A robot waiter's head, about 1 kg, stands on this post, which is welded at its foot to the top of a 30 mm square steel shoulder bar and at its top to a steel plate 198 mm higher. If someone pushes the head backward, the loaded robot tips at about 103 N, which acts 233 mm above the bar; the post passes through a neck shell of 95 mm inner diameter, whose axis lies 18 mm ahead of the post's, together with a 4 mm cable 24 mm ahead of the shell's axis. It stays dry and out of sight, and 200 are needed a year.

The most that this post can see is the push that tips the robot: 103 N x 233 mm = 24 N m at its foot. A square tube of 30 x 30 x 2 mm has about 1,900 mm³ of section modulus, so the stress is some 13 MPa. A thinner tube would hold too, but this one matches the shoulder bar's width and gives flat, square ends with a long weld.

It is S235, sawn to 198 mm, with no other machining; the length sets the height of the head above the bar. The rearmost corners come 35 mm from the neck shell's axis, inside its 47.5 mm radius, and the space in front stays free for the cable. The post is coated together with the frame after welding.

The part in build123d (millimetres):

```python
"""Neck post."""

from build123d import *

HEAD_Z = 1406
BRACKET_Z = -30
SHOULDER_Z = 1158
TUBE_WALL = 2
BAR = 30
FRAME_T = 5
NECK_TOP = HEAD_Z + BRACKET_Z - FRAME_T
NECK_L = NECK_TOP - SHOULDER_Z - BAR / 2
size = BAR
length = NECK_L

with BuildPart() as tube:
    with BuildSketch():
        RectangleRounded(size, size, 1.5 * TUBE_WALL)
        RectangleRounded(size - 2 * TUBE_WALL, size - 2 * TUBE_WALL, 0.5 * TUBE_WALL, mode=Mode.SUBTRACT)
    extrude(amount=length)

result = tube.part
```
